A servo's third reduction needs a wheel that fits onto an existing pinion. Measure from the pinion's shoulder, z 0, with the wheel above it.

- The pinion has 11 teeth, module 0.5, 20°, shift +0.3. Above the shoulder they are turned down to 5.92 mm over the crests and end in a taper at z 1.95. That end must stand 0.15 mm out of the wheel, as a running face.
- The wheel is driven by 12 teeth, module 0.4, 20°, shift +0.3, on an axis 9 mm away, from z -0.8 to 1.85. The ratio is 2.75:1.
- On the other side a shaft 6.8 mm across turns on an axis 10.5 mm away.
- Stall torque is 0.48 N m in either direction, with no slip on the pinion.
- It runs greased, at up to 80 °C; 20,000 a year.

The ratio sets 33 teeth. A shift of -0.3 balances the driving pinion's +0.3, so the 9 mm centres hold. It also brings the tips in to 13.76 mm across, which clears the neighbouring shaft by 0.2 mm.

The pinion's spigot fixes the thickness: 1.95 mm less the 0.15 mm that must stand out leaves 1.8 mm.

At stall the teeth carry 0.48 / 0.0066 = 73 N, and the flanks see about 437 x √(73 / (1.8 x 4.8) x 1.36) = 1,480 MPa. Only hardened flanks bear that, so the wheel is hobbed in 16MnCr5 and case-hardened.

The hole is broached to the spigot's own tooth shape, 5.9 mm over the grooves and 5 mm between them. The flanks then carry the torque, and the 0.02 mm press over the crests only holds the two together. A 0.15 mm lead-in on one face starts the spigot. About 3 mm of steel remains between the hole and the tooth roots.

CAD program (FreeCAD, mm):

```python
"""Third wheel, drawn upside down: the pinion goes in from above, and its shoulder (the brief's z 0) stops on the face at z 1.8."""

import FreeCAD as App
import Part
from FreeCAD import Vector
from math import acos, asin, copysign, cos, hypot, pi, radians, sin, sqrt, tan


class Gear:
    def __init__(self, module, teeth, shift, face, backlash):
        self.module = module
        self.teeth = teeth
        self.shift = shift
        self.face = face
        self.backlash = backlash


class Serration:
    def __init__(self, pinion, minor, major):
        self.pinion = pinion
        self.minor = minor
        self.major = major


THIRD_WHEEL = Gear(0.4, 33, -0.3, 1.8, 0.025)
THIRD_PINION = Gear(0.5, 11, 0.3, 3.4, 0.025)
PRESSURE_ANGLE, ROOT_FILLET = 20, 0.38  # the fillet in modules
THIRD_SPIGOT = Serration(THIRD_PINION, 5, 5.9)
LEAD_IN = 0.15


def tip_d(gear):
    return gear.module * (gear.teeth + 2 + 2 * gear.shift)


def root_d(gear):
    return tip_d(gear) - 4.5 * gear.module


def radius_arc(start, end, radius):
    """The short arc between two points; it bulges to the left for a positive radius."""
    chord = end - start
    sagitta = abs(radius) - sqrt(radius**2 - (chord.Length / 2) ** 2)
    left = Vector(-chord.y, chord.x, 0).normalize()
    middle = (start + end) * 0.5 + left * copysign(sagitta, radius)
    return Part.Arc(start, middle, end).toShape()


def toothed(gear):
    """Face of an involute spur gear with filleted roots, with a tooth on +x."""
    alpha, pitch = radians(PRESSURE_ANGLE), 2 * pi / gear.teeth
    base = gear.module * gear.teeth / 2 * cos(alpha)
    root, tip, blend = root_d(gear) / 2, tip_d(gear) / 2, ROOT_FILLET * gear.module
    thickness = gear.module * (pi / 2 + 2 * gear.shift * tan(alpha)) - gear.backlash / 2

    def half(r):
        roll = acos(min(base / r, 1))
        return thickness / (gear.module * gear.teeth) + tan(alpha) - alpha - tan(roll) + roll

    def point(r, angle):
        return Vector(r * cos(angle), r * sin(angle), 0)

    # The fillet meets the flank at the radius foot, and the root circle at the angle toe from the tooth's middle.
    foot = sqrt((root + blend) ** 2 - blend**2)
    toe = half(base) + asin(blend / (root + blend))
    if foot > base:
        foot = hypot(base, sqrt((root + blend) ** 2 - base**2) - blend)
        toe = half(root + blend) + blend / base
    start = max(foot, base)

    edges = []
    for k in range(gear.teeth):
        rise, fall = [
            [point(r, k * pitch + side * half(r)) for r in (foot, start, (start + tip) / 2, tip)]
            for side in (-1, 1)
        ]
        edges.append(radius_arc(point(root, k * pitch - toe), rise[0], blend))
        if start > foot:
            edges.append(Part.LineSegment(rise[0], rise[1]).toShape())
        edges.append(Part.Arc(rise[1], rise[2], rise[3]).toShape())
        edges.append(radius_arc(rise[3], fall[3], -tip))
        edges.append(Part.Arc(fall[3], fall[2], fall[1]).toShape())
        if start > foot:
            edges.append(Part.LineSegment(fall[1], fall[0]).toShape())
        edges.append(radius_arc(fall[0], point(root, k * pitch + toe), blend))
        edges.append(radius_arc(point(root, k * pitch + toe), point(root, (k + 1) * pitch - toe), -root))
    return Part.Face(Part.Wire(edges))


def phase(pinion):
    """A pinion with an even count is turned half a pitch into mesh."""
    return 0 if pinion.teeth % 2 else 180 / pinion.teeth


def serrations(spigot, depth):
    """The pinion's turned-down teeth, as a tool for the wheel's hole."""
    # The cylinder's seam is turned into a gap between the teeth.
    turned = Part.makeCylinder(spigot.major / 2, depth)
    turned.rotate(Vector(0, 0, 0), Vector(0, 0, 1), 180 / spigot.pinion.teeth)
    teeth = toothed(spigot.pinion).extrude(Vector(0, 0, depth)).common(turned)
    teeth.rotate(Vector(0, 0, 0), Vector(0, 0, 1), phase(spigot.pinion))
    return teeth


def seat_tool(d, depth, lead=0.25):
    """A round seat from z 0 that opens at the height depth, with a lead-in."""
    bore = Part.makeCylinder(d / 2, depth - lead)
    mouth = Part.makeCone(d / 2, d / 2 + lead, lead, Vector(0, 0, depth - lead))
    return bore.fuse(mouth)


gear = THIRD_WHEEL
spigot = THIRD_SPIGOT

part = toothed(gear).extrude(Vector(0, 0, gear.face))
part = part.cut(serrations(spigot, gear.face))
part = part.cut(seat_tool(spigot.minor, gear.face, LEAD_IN))

result = part
Part.show(result)
```
